- When a combat robot lands on its lower nose wheel, the wheel's stand is driven up against the lid. This piece spreads that force on the right side.
- Datum: the line where the stand's outer side face meets the lid's underside, at the middle of the stand.
- Stand: a 3 mm plate, 32 mm wide, whose top edge ends 0.5 mm below the lid. An M5 axle bolt passes through it 13 mm below the lid.
- Lid: 5 mm polycarbonate. It is lifted off between fights, while the stand stays in place.
- Load: 163 N upward, as a shock.
- One a year.

The plate's bare edge, 32 x 3 mm, would press on the lid with 163 / 96 = 1.7 MPa if it met it squarely. Polycarbonate yields at about 60 MPa, so the edge would not dig in; only a corner of it, in a crooked landing, might mark the lid. The cap guards against that. A short piece of aluminium angle gives the plate a flat top instead: 33 x 24 mm, so that 163 N is about 0.2 MPa if evenly spread.

The upright leg hangs on the axle bolt, through a 5.5 mm hole 13 mm from the corner. That puts the top leg level with the lid's underside, 0.5 mm above the plate's edge, so the cap takes the force first.

The top leg has no holes. The lid only rests on it, and comes off without any screw in the stand being touched. The lid also keeps the cap from turning about its single bolt.

The wall is 1.5 mm, and the ends are sawn 10 degrees askew. One saw setting and one drilled hole make the piece.

The part in CadQuery (millimetres):

```python
"""Right cap, drawn upside down: the origin is the brief's datum, +Z points down from the lid and +Y away from the stand."""

import math
import cadquery as cq

CLEAR = {2: 2.4, 3: 3.4, 4: 4.5, 5: 5.5, 6: 6.6}  # ISO 273 medium
HEIGHT = 90
PANEL = 5
WHEEL_D = 104
GROUND = (WHEEL_D - HEIGHT) / 2  # either way up
CEILING = GROUND + HEIGHT - PANEL
WALL = 1.5
OMNI_D = 50
OMNI_Z = (OMNI_D / 2, WHEEL_D - OMNI_D / 2)
STAND_LEG = 24
CAP_L = 33
CAP_SKEW = 10

lean = STAND_LEG * math.tan(math.radians(CAP_SKEW))

profile = (
    cq.Workplane("YZ")
    .polyline([(0, 0), (STAND_LEG, 0), (STAND_LEG, WALL), (WALL, WALL), (WALL, STAND_LEG), (0, STAND_LEG)])
    .close()
    .extrude(CAP_L / 2 + lean, both=True)
)

outline = (
    cq.Workplane("XY")
    .polyline([(-CAP_L / 2, 0), (CAP_L / 2, 0), (CAP_L / 2 + lean, STAND_LEG), (lean - CAP_L / 2, STAND_LEG)])
    .close()
    .extrude(STAND_LEG)
)

hole = (
    cq.Workplane("XZ")
    .center(0, CEILING - OMNI_Z[1])
    .circle(CLEAR[5] / 2)
    .extrude(-WALL)
)

result = profile.intersect(outline).cut(hole)
```
